Conductive graphite dust must not reach the circuit boards inside a bar light, and this seal closes the joint between its extruded housing and each end cover. Both are 65 mm square. From the section's centre, with the window upward, the cover's screws lie at x ±26, y 13 and -26, each inside a Ø7 boss that bears on the housing and holds the faces 2.1 mm apart. The back wall is 3 mm thick, and open nut slots at the sides are walled off from the chamber at x ±23. The window's end, 54 mm wide at y 26 to 29, grows 0.35 mm into the joint at 40 °C. At one end a block 36 mm wide passes through at y -28 to -20. One shape should serve all the ends; 600 are needed a year.

The joint has to seal metal and a moving window end at once, so I choose soft closed-cell silicone foam. At 3 mm thick it is squeezed to 2.1, or 30%; where the window grows it goes to 1.75 mm. It is laser-cut from sheet, which needs no die for 600 a year.

The outline follows the 65 mm housing. Four Ø7.2 holes let the bosses through, so the screws clamp metal and can't crush the foam.

The opening is 40 mm wide and runs from y -29.5 to 17.5. It passes the 36 mm block with 2 mm at each side, and its back edge lines up with the inside of the 3 mm wall. Its sides stand 3 mm inside the slots' walls, so the foam covers those walls fully. Above the opening the sheet stays solid, so the window's whole end presses into it.

CAD program (CadQuery, mm):

```python
"""Cover gasket. Keeps conductive graphite dust from the boards; the ends of the housing, its window and the two foam cords that seal the window all press into it."""

import cadquery as cq

LIGHT_W = 65
LIGHT_WALL = 3
LIGHT_R = 1.5
GASKET_T = 3
GASKET_HOLE = 7.2
GASKET_OPENING = 40
PORTS = [(26, 13), (26, -26)]
PORT_BOSS = 9
PORT_SPOTS = [(s * u, w) for u, w in PORTS for s in (-1, 1)]

back, front = LIGHT_WALL - LIGHT_W / 2, PORTS[0][1] + PORT_BOSS / 2

opening = (
    cq.Workplane("XY")
    .center(0, (back + front) / 2)
    .rect(GASKET_OPENING, front - back)
    .extrude(GASKET_T)
    .edges("|Z")
    .fillet(LIGHT_R)
)

result = (
    cq.Workplane("XY")
    .rect(LIGHT_W, LIGHT_W)
    .extrude(GASKET_T)
    .edges("|Z")
    .fillet(LIGHT_R)
    .cut(opening)
    .faces(">Z")
    .workplane(origin=(0, 0, GASKET_T))
    .pushPoints(PORT_SPOTS)
    .hole(GASKET_HOLE)
)
```
